A hydraulic cylinder moves a grinding wheel's slide to and from the work, and its rear end needs a closure. The cylinder has a 63 mm bore, a 120 mm outside diameter and a lead-in 3.6 mm deep at its mouth. Four M10 screws pass through it on a 94 mm circle, at 45 degrees to the vertical, and their heads must bear on your part.

At rest the piston's flat face stands 12 mm inside the mouth, and your part is what stops it there, against 4540 N from oil and a return spring. Oil at 15 bar must then be able to enter behind it and push it away. The oil arrives through a G1/4 fitting. A pressure-proof M12 x 1 sensor, with 35 mm of thread below its hexagon, has to end 1 mm short of the resting piston. Both hexagons are 17 mm wide. Yearly need: 120.

One turned iron piece does three jobs: lid, seal and stop. A 12 mm spigot of 62.96 mm diameter enters the bore and meets the piston. An O-ring groove round its middle, 3.4 mm wide, seals it beyond the cylinder's lead-in.

The spigot is hollowed to 48 mm, so oil reaches 1810 mm² of the piston's face even when it rests on the rim. The rim keeps about 1100 mm² of contact, or 4540 / 1100 = 4.1 MPa.

The sensor sets the flange's thickness. Its 35 mm must end 1 mm before a face 12 mm inside the mouth, so the flange is 35 + 1 - 12 = 24 mm. Oil port and sensor sit 14 mm above and below the centre: both open into the hollow, and their hexagons stay clear of each other. Four 11 mm holes pass the screws. At 15 bar the bore pushes with 4680 N, or 1170 N a screw.

The model, in CadQuery:

```python
"""Rapid cap."""

import cadquery as cq

CLEAR = {4: 4.5, 5: 5.5, 6: 6.6, 8: 9, 10: 11, 12: 13.5, 16: 17.5}
G14 = 13.16
PLAY = 0.04
RAPID_SCREW_CIRCLE = 94
CAP_SPIGOT = 12
SEAL_W = 3.4
SEAL_DEPTH = 2.1
RAPID_BORE = 63
RAPID_OD = 120
RAPID_CAP_T = 24
RAPID_PORT = (0, 14)
SENSOR_AT = (0, -14)

# Flange and spigot, chamfered at both ends
part = (
    cq.Workplane("XY")
    .circle(RAPID_OD / 2)
    .extrude(RAPID_CAP_T)
    .faces("<Z")
    .workplane()
    .circle((RAPID_BORE - PLAY) / 2)
    .extrude(CAP_SPIGOT)
    .faces("<Z or >Z")
    .edges()
    .chamfer(1)
)

# Hollow in the spigot
part = part.faces("<Z").workplane(origin=(0, 0, 0)).hole(48, CAP_SPIGOT)

seal_groove = (
    cq.Workplane("XY", origin=(0, 0, -CAP_SPIGOT / 2 - SEAL_W / 2))
    .circle(RAPID_BORE / 2)
    .circle(RAPID_BORE / 2 - SEAL_DEPTH)
    .extrude(SEAL_W)
)
part = part.cut(seal_groove)

# Screw holes, port and sensor hole
part = (
    part.faces(">Z")
    .workplane(origin=(0, 0, 0))
    .polarArray(RAPID_SCREW_CIRCLE / 2, 45, 360, 4)
    .hole(CLEAR[10])
    .faces(">Z")
    .workplane(origin=(0, 0, 0))
    .pushPoints([RAPID_PORT])
    .hole(G14)
    .faces(">Z")
    .workplane(origin=(0, 0, 0))
    .pushPoints([SENSOR_AT])
    .hole(12)
)

result = part
```
